Background: a thin plastic hood covers the hot section of an analytical instrument. This part stiffens the hood's front end, stands it on a shelf and holds a removable nose. Datum: shelf top, hood centre plane and hood front edge.

- Hood inside: 199 mm wide, 144 mm above the shelf, top corners of 10 mm radius.
- The shelf is 2 mm sheet with two 6.4 mm holes, 92 mm each side of centre and 18 mm behind the front edge.
- The nose continues the hood's outside (205 × 148 mm, its lower edge 1 mm below the shelf top). It has a 2.5 mm wall and narrows forwards at 3° a side.
- Its four 6 × 3 mm magnets sit 91.5 mm each side, 55 and 91 mm up. They meet this part 8 mm ahead of the hood's edge.
- Keep an opening of 150 × 120 mm for service.
- The nose comes off by hand, often. The hood is held by two screws at its rear.
- 150 a year.

An arch does all three jobs and leaves the middle open. It is sintered in nylon: it combines magnet seats, pegs and a fitted tongue, and at 150 a year no mould is wanted.

The legs are 14 mm wide and the top bar 8 mm thick, so the opening is about 170 × 135.5 mm. The arch is 32 mm deep. The rear 24 mm are bonded inside the hood with 0.5 mm for glue. The front 8 mm stand out as a tongue that centres the nose.

Along the tongue the feet are cut back to 2.45 mm above the shelf, with rounded corners, to clear the nose's lower wall. At its tip, where the nose has narrowed by 0.4 mm a side, 0.5 to 0.6 mm of clearance remains, which pads take up.

Four seats, 6.2 mm wide and 3 mm deep, take magnets flush with the front face. Two 5.6 mm pegs, 2 mm long, drop into the shelf's holes, so the hood finds its place without front screws.

The process sets these fits. Sintering holds about ±0.3%, which is ±0.6 mm on the arch's width of 198 mm, or 0.3 mm a side, and ±0.4 mm on its height. With only 0.1 mm for glue, a large arch would not enter the hood freely, and its tongue would jam in the nose. The pegs, 184 mm apart, may be 0.55 mm out: at 6 mm thick their holes would allow 0.4 mm, and at 5.6 mm they allow 0.8 mm.

The glue must fill a gap of 0.5 mm, or up to 0.9 mm round a small arch, so it is a gap-filling two-part glue. The arch is wedged central while it sets, with its feet 144 mm below the hood's inside.

The bare tongue would leave the nose 0.6 mm of play a side, or up to 1 mm on a small arch, and the nose could stand out of line with the hood. So the tongue has six pads at its tip, 1.2 mm high: one on each side, two on top and one under each foot. They are drawn too high for the nose, and are filed once the glue has set, until it slides on in line. Each nose then stays with its own hood.

The part in build123d (millimetres):

```python
"""Front rib, in the whole instrument's coordinates: the shelf's top is z = 385, the hood's centre plane x = 459.5 and its front edge y = 16. y runs to the rear."""

import math
from build123d import *

CUT = Mode.SUBTRACT


def across(axis, at):
    """The sketch plane square to an axis; its coordinates are the other two, in the order x, y, z."""
    return {"x": Plane.YZ.offset(at), "y": Plane.XZ.offset(-at), "z": Plane.XY.offset(at)}[axis]


def outline(corners):
    """A sketch through corners (u, v) or (u, v, radius)."""
    points, turns = [Vector(c[0], c[1]) for c in corners], []
    for k, (p, c) in enumerate(zip(points, corners)):
        back, on = (points[k - 1] - p).normalized(), (points[(k + 1) % len(points)] - p).normalized()
        r, half = (*c, 0)[2], math.radians(back.get_angle(on) / 2)
        turns.append((p + back * (r / math.tan(half)), p + (back + on).normalized() * (r / math.sin(half) - r), p + on * (r / math.tan(half))) if r else (p,))
    with BuildSketch() as sketch:
        with BuildLine():
            add([Edge.make_three_point_arc(*t) for t in turns if len(t) > 1] + [Edge.make_line(s[-1], t[0]) for s, t in zip(turns, turns[1:] + turns[:1]) if (s[-1] - t[0]).length > 1e-5])
        make_face()
    return sketch.sketch


def frame(u0, u1, v0, v1, r=0):
    return [(u0, v0, r), (u1, v0, r), (u1, v1, r), (u0, v1, r)]


def grid(us, vs):
    return [(u, v) for u in us for v in vs]


def either(middle, half):
    return (middle - half, middle + half)


def pad(axis, a, b, shape, mode=Mode.ADD):
    """Extrudes an outline from a to b along an axis."""
    sketch = outline(shape) if isinstance(shape, list) else shape
    extrude(across(axis, min(a, b)) * sketch, abs(b - a), dir=[float(axis == k) for k in "xyz"], mode=mode)


def rounds(axis, a, b, d, spots=((0, 0),), mode=Mode.ADD):
    with BuildSketch() as sketch:
        with Locations(*spots):
            Circle(d / 2)
    pad(axis, a, b, sketch.sketch, mode)


def bores(axis, a, b, d, spots=((0, 0),)):
    rounds(axis, a, b, d, spots, CUT)


WIDTH = 562
TOP = 532
SHEET = 2
SPLIT = 352
BAND = 383
SHELF = BAND + SHEET
SKIN = 2.5
GLUE = 0.5  # a sintered arch may be 0.3 a side too large
TONGUE_GAP = 0.95  # from the nose's inside at its rim to the feet
PAD_H, PAD_L = 1.2, 4  # the tongue's pads, to be filed until the nose slides on in line
HOOD_X, HOOD_Z, HOOD_FRONT, HOOD_WALL = (357, WIDTH), (384, TOP), 16, 3
RIB_FRONT, NOSE_MAGNETS = 8, grid(either(sum(HOOD_X) / 2, 91.5), either(sum(HOOD_Z) / 2, 18))


def inward(corners, inset):
    with BuildSketch() as sketch:
        add(outline(corners))
        if inset:
            offset(amount=-inset)
    return sketch.sketch


def hood_rib(y0, y1):  # bonded inside the hood
    x0, x1, top = HOOD_X[0] + HOOD_WALL + GLUE, HOOD_X[1] - HOOD_WALL - GLUE, TOP - HOOD_WALL - GLUE
    with BuildPart() as part:
        pad("y", y0, y1, [(x0, SHELF), (x0 + 14, SHELF), (x0 + 14, top - 8, 6), (x1 - 14, top - 8, 6), (x1 - 14, SHELF), (x1, SHELF), (x1, top, 10), (x0, top, 10)])
    return part.part


with BuildPart() as part:
    add(hood_rib(RIB_FRONT, 40))
    bores("y", RIB_FRONT, RIB_FRONT + 3, 6.2, NOSE_MAGNETS)
    pad("y", RIB_FRONT, HOOD_FRONT + 0.5, outline(frame(SPLIT, WIDTH, BAND, TOP)) - inward(frame(*HOOD_X, *HOOD_Z, 13), SKIN + TONGUE_GAP), CUT)  # the tongue for the nose
    x0, x1, foot, top = HOOD_X[0] + HOOD_WALL + GLUE, HOOD_X[1] - HOOD_WALL - GLUE, HOOD_Z[0] + SKIN + TONGUE_GAP, TOP - HOOD_WALL - GLUE
    side_pads = [frame(u0, u1, *either(sum(HOOD_Z) / 2, 5)) for u0, u1 in ((x0 - PAD_H, x0 + 1), (x1 - 1, x1 + PAD_H))]
    top_pads = [frame(*either(x, 5), top - 1, top + PAD_H) for x in either(sum(HOOD_X) / 2, 60)]
    foot_pads = [frame(*either(x, 2), foot - PAD_H, foot + 1) for x in (x0 + 12, x1 - 12)]
    for shape in side_pads + top_pads + foot_pads:
        pad("y", RIB_FRONT, RIB_FRONT + PAD_L, shape)
    rounds("z", BAND, SHELF, 5.6, grid(either(sum(HOOD_X) / 2, 92), [34]))  # pegs, loose enough for their spacing to be 0.55 out

result = part.part
```
